- The small front wheel of a toy that drives on tile, wood and short rugs and turns on the spot.
- Datum: the centre of its steel pin, 2.0 mm in diameter, held still in an acetal fork.
- The floor is 7 mm below the pin's axis.
- Fork cheeks: inner faces 7.0 mm apart at the pin. The fork's roof is 7.7 mm above the axis, and its hub comes within 7.5 mm of it.
- Load: about 2 N of the toy's weight. Heavier presses on the toy's back fall behind the other axle and don't reach this wheel.
- Speed: 0.42 m/s over the floor, about 570 rpm.
- It swivels under load whenever the toy changes direction.
- Household dust and water drips; no upkeep.
- One per toy, 100,000 a year.

At 2 N and 570 rpm the roller needs no separate bearing. PA6 runs directly on the steel pin with a 2.15 mm bore, and the load over the bore is only 2 / (2 x 6.6) = 0.15 MPa.

The diameter follows from the pin's height: 14 mm. The hub is 6.6 mm wide, which leaves 0.2 mm to each cheek, so the hub locates the roller sideways. The rim is 0.3 mm narrower on each side and can't rub the fork.

The tread is crowned by 0.8 mm. It meets a hard floor near its middle, so the roller scrubs less as it swivels than a flat tread would.

A solid roller would cool slowly and sink, so I hollow both sides down to a 1.6 mm web. The piece is the same on both sides and is moulded with the parting line on its middle plane; it can go into the fork either way round.

The part in FreeCAD (millimetres):

```python
"""Castor roller."""

import FreeCAD as App
import Part
from FreeCAD import Vector

SHAFT_RUN = 2.15
ROLLER_D = 14.0
ROLLER_W = 6.6


r, w = ROLLER_D / 2, ROLLER_W / 2
side = [(2.2, w), (2.4, 0.8), (r - 1.8, 0.8), (r - 1.6, w - 0.3), (r - 0.8, w - 0.3)]
outline = [(a, -b) for a, b in reversed(side)] + [(SHAFT_RUN / 2, -w), (SHAFT_RUN / 2, w)] + side
points = [Vector(a, 0, b) for a, b in outline]

# The crowned tread closes the profile
tread = Part.Arc(points[-1], Vector(r, 0, 0), points[0]).toShape()
profile = Part.Wire(Part.makePolygon(points).Edges + [tread])
roller = Part.Face(profile).revolve(Vector(0, 0, 0), Vector(0, 0, 1), 360)

result = roller
Part.show(result)
```
